Each set holds two of these, one fitted and one spare, so 40,000 a year. The propeller pulls a slow toy aircraft flying at 7 m/s and turns anticlockwise seen from ahead.

Take the motor's front face as datum. The shaft is Ø1 and stands out 5 mm. A Ø2.5 bush around it stands 0.5 mm proud and must not be rubbed. The motor gives 1 mN·m at 22,500 rpm and 3.4 mN·m when blocked; we want about 0.14 N of pull in flight.

The axis can come as close as 35.6 mm to the ground and is 70 mm from the centre of a fuselage 42 mm wide. Blades will hit grass. Children push replacements on by hand, and must be able to tell this one from its opposite-handed partner.

Blades that strike grass should bend before they break, so the propeller is injection moulded in PP.

The 65 mm diameter leaves about 3 mm to the ground at worst. A 30 mm pitch at 22,500 rpm advances 375 × 0.030 = 11.3 m/s, enough above 7 m/s to keep pulling. The blade angle is about 8° at the tip and is held at 30° within 8 mm of the axis. The chord is widest, 9.2 mm, at 65% of the radius. Thickness, measured along the axis, falls from about 1.4 mm at the hub to 0.8 mm at the tip; square to the blade, the 30° root is about 1.2 mm thick.

The hub has a 1.1 mm bore with three flats, each 0.045 mm tight on the shaft. A blocked motor puts 3.4 / 0.5 = 6.8 N on that grip, which must be tested. The bore is 3.8 mm deep, so the shaft bottoms with the hub 0.7 mm clear of the bush.

One pip on each blade marks the hand.

CAD program (CadQuery, mm):

```python
"""Right propeller. z = 0 is the back of the hub, 1.2 mm ahead of the motor's front face; +z points ahead."""

import math
import cadquery as cq

SHAFT_D = 1
SHAFT_OUT = 5
HUB_D, HUB_L, HUB_GAP, BLADE_Z = 4, 5.5, 1.2, 3
BORE_D, BORE_GRIP, BORE_DEEP = 1.1, 0.045, SHAFT_OUT - HUB_GAP  # three flats crush on the shaft, which bottoms
PROP_D = 65
PROP_PITCH = 30
ROOT_ANGLE = 30
BLADE = [(0, 3), (0.1, 3.4), (0.2, 5.6), (0.35, 8), (0.5, 9), (0.65, 9.2), (0.8, 8.2), (0.9, 6.6), (0.96, 4.8), (1, 2)]  # share of the radius, chord
BLADE_ROOT, BLADE_TIP, BLADE_EDGE, BLADE_CAMBER = 1.5, 0.8, 0.5, 0.15
PIP_D, PIP_R, PIP_PITCH, PIP_TOP, PIPS = 1.2, 9, 2.5, 4.3, {1: 1, -1: 2}  # one pip on each blade of a right propeller, two on a left
DRAFT = 1
tan = lambda degrees: math.tan(math.radians(degrees))
sin = lambda degrees: math.sin(math.radians(degrees))
cos = lambda degrees: math.cos(math.radians(degrees))


def eased(rows, count):
    """Rows at even steps, on curves that pass through the given ones and never overshoot them."""
    steps = [math.hypot(b[0] - a[0], max(abs(v - u) for u, v in zip(a[1:], b[1:]))) for a, b in zip(rows, rows[1:])]
    rates = [[(v - u) / h for u, v in zip(a, b)] for a, b, h in zip(rows, rows[1:], steps)]
    slopes = [rates[0], *([2 * p * q / (p + q) if p * q > 0 else 0 for p, q in zip(a, b)] for a, b in zip(rates, rates[1:])), rates[-1]]
    out = []
    for i in range(count):
        s, k = i * sum(steps) / (count - 1), 0
        while k < len(steps) - 1 and s > steps[k]:
            s, k = s - steps[k], k + 1
        t, h = s / steps[k], steps[k]
        out.append([(1 + 2 * t) * (1 - t) ** 2 * a + t * (1 - t) ** 2 * h * p + t * t * (3 - 2 * t) * b + t * t * (t - 1) * h * q
                    for a, b, p, q in zip(rows[k], rows[k + 1], slopes[k], slopes[k + 1])])
    return out


def both_sides(half):
    return [[-r[0], *r[1:]] for r in half[:0:-1]] + half


def peg(diameter, at, height, draft):
    """A round boss or core pin that stands on `at`; a positive draft narrows it toward its far end."""
    return cq.Solid.makeCone(diameter / 2, diameter / 2 - abs(height) * tan(draft), abs(height),
                             cq.Vector(*at), cq.Vector(0, 0, math.copysign(1, height)))


def blade_rows(diameter):
    """Along both blades: x, half the width seen from ahead, the rise of the edge at +y, thickness."""
    rows = []
    for r, chord in both_sides(eased([(f * diameter / 2, c * diameter / PROP_D) for f, c in BLADE], 14)):
        angle = math.copysign(min(ROOT_ANGLE, math.degrees(math.atan2(PROP_PITCH, 2 * math.pi * abs(r)))), r) if r else 0
        rows.append((r, chord / 2 * cos(angle), chord / 2 * sin(angle), BLADE_TIP + (BLADE_ROOT - BLADE_TIP) * (1 - abs(2 * r / diameter)) ** 2))
    return rows


def blade_section(x, half, rise, thick):
    skin = lambda s: [cq.Vector(x, -half, BLADE_Z - rise + s * BLADE_EDGE / 2),
                      cq.Vector(x, 0, BLADE_Z + s * thick / 2 + BLADE_CAMBER * min(half / 4, 1)),
                      cq.Vector(x, half, BLADE_Z + rise + s * BLADE_EDGE / 2)]
    back, face = skin(1), skin(-1)
    return cq.Wire.assembleEdges([
        cq.Edge.makeSpline(back, parameters=[0, 1, 2]),
        cq.Edge.makeLine(back[2], face[2]),
        cq.Edge.makeSpline(face[::-1], parameters=[0, 1, 2]),
        cq.Edge.makeLine(face[0], back[0]),
    ])


diameter = PROP_D
hand = 1

r = HUB_D / 2
hub = (
    cq.Workplane("XZ")
    .polyline([(BORE_D / 2 + 0.3, 0), (r - BLADE_Z * tan(DRAFT), 0), (r, BLADE_Z), (r - 0.05, HUB_L - 0.4), (r - 0.45, HUB_L), (0, HUB_L),
               (0, 0.5), (BORE_D / 2 - 0.2, 0.5)])
    .close()
    .revolve(360, (0, 0, 0), (0, 1, 0))
)
flat_r = SHAFT_D / 2 - BORE_GRIP
bore = (
    cq.Workplane("XY")
    .circle(BORE_D / 2)
    .extrude(BORE_DEEP)
    .intersect(cq.Workplane("XY").polygon(3, 2 * flat_r / cos(60)).extrude(BORE_DEEP))
)
blades = cq.Workplane(
    obj=cq.Solid.makeLoft([blade_section(x, half, hand * rise, thick) for x, half, rise, thick in blade_rows(diameter)])
).cut(cq.Workplane("XY").circle(HUB_D / 2 - 0.3).extrude(HUB_L))

prop = hub.cut(bore).union(blades)
for s in (-1, 1):
    for k in range(PIPS[hand]):
        prop = prop.union(cq.Workplane(obj=peg(PIP_D, (s * (PIP_R + k * PIP_PITCH), 0, BLADE_Z), PIP_TOP - BLADE_Z, 10)))

result = prop
```
